- Closes the top of a ball check valve that holds up a load, and limits how far the ball can lift.
- Datum: the valve body's top face, on its axis; depths run down from it.
- Body: thread M10 x 1, 14 deep, then a plain bore of 8.2.
- Ball: 8 mm. Seated, its top is 22.3 deep; it must stop after lifting 3 mm.
- Spring: 6.5 outside, wire 0.6. It sits on the ball, and its upper end belongs at a depth of 12.5.
- Sealing: a bonded washer 10.7 x 16 x 1.5 on the top face.
- Oil at 20 MPa acts under the cap, over a circle of up to 12.6.
- Opened rarely, with a spanner, in a workshop.
- 2,000 a year.

Three jobs fall on one axis: plug, spring seat and ball stop. That makes a turned part, and hexagon bar of 17 across flats gives the spanner grip without milling. The force is 20 x 125 = 2.5 kN. At the 8.4 mm neck that is 45 MPa before tightening, so free-cutting steel is strong enough. It is blackened against rust.

Under the 4 mm head a plain collar, 10 in diameter and 1.3 long, centres the bonded washer. Without it the washer could sit to one side. The neck below it is the thread's run-out.

The threaded part ends 14 mm under the head, which puts the spring's seat at 12.5 deep once the washer is in. From there a 4.8 mm stem goes on for 6.8 mm. It guides the spring, whose inside is 5.3, and meets the ball after 3 mm of lift.

CAD program (OpenSCAD, mm):

```openscad
// Check valve cap. Its collar centres the bonded seal; its stem guides the spring and stops the ball.
// The cap is drawn with z = 0 under its head, 1.5 above the valve body's top face, and z up.
// SEAT_Z, BALL_Z and CAP_Z are heights in the valve, from a zero that lies VALVE_HEAD below that top face.

$fn = 96;
eps = 0.01;

M10F_D = 10;
UNDERCUT = 2;
VALVE_HEAD = 8;
SEAT_Z = -21;
BALL_D = 8;
BALL_LIFT = 3;
BALL_SEAT = 6;
BALL_Z = SEAT_Z - BALL_SEAT / 2 + BALL_D / sqrt(2);
CAP_HEX = 17;
CAP_HEAD = 4;
CAP_L = 14;
CAP_COLLAR = 1.3;
CAP_NECK = 8.4;
CAP_STEM = 4.8;
CAP_Z = VALVE_HEAD + 1.5;  // on its bonded seal
CAP_TIP = BALL_Z + BALL_D / 2 + BALL_LIFT - CAP_Z;

// The solid that a closed list of [diameter, z] gives about the z axis.
module turned(profile) {
    rotate_extrude()
        polygon([for (p = profile) [p[0] / 2, p[1]]]);
}

module ring(outer, inner, z0, z1) {
    turned([[inner, z0], [outer, z0], [outer, z1], [inner, z1]]);
}

module hexagon(flats, z0, z1) {
    translate([0, 0, z0])
        cylinder(h = z1 - z0, r = flats / 2 / cos(30), $fn = 6);
}

module head() {
    intersection() {
        hexagon(CAP_HEX, 0, CAP_HEAD);
        turned([
            [0, 0],
            [2 * CAP_HEX, 0],
            [CAP_HEX + 3, CAP_HEAD - 2],
            [CAP_HEX - 1, CAP_HEAD],
            [0, CAP_HEAD]
        ]);
    }
}

module plug() {
    turned([
        [0, CAP_TIP],
        [CAP_STEM - 1, CAP_TIP],
        [CAP_STEM, CAP_TIP + 0.5],
        [CAP_STEM, -CAP_L],
        [M10F_D - 1.4, -CAP_L],
        [M10F_D, 0.7 - CAP_L],
        [M10F_D, eps],
        [0, eps]
    ]);
}

difference() {
    union() {
        head();
        plug();
    }
    ring(CAP_HEX, CAP_NECK, -CAP_COLLAR - UNDERCUT, -CAP_COLLAR);
}
```
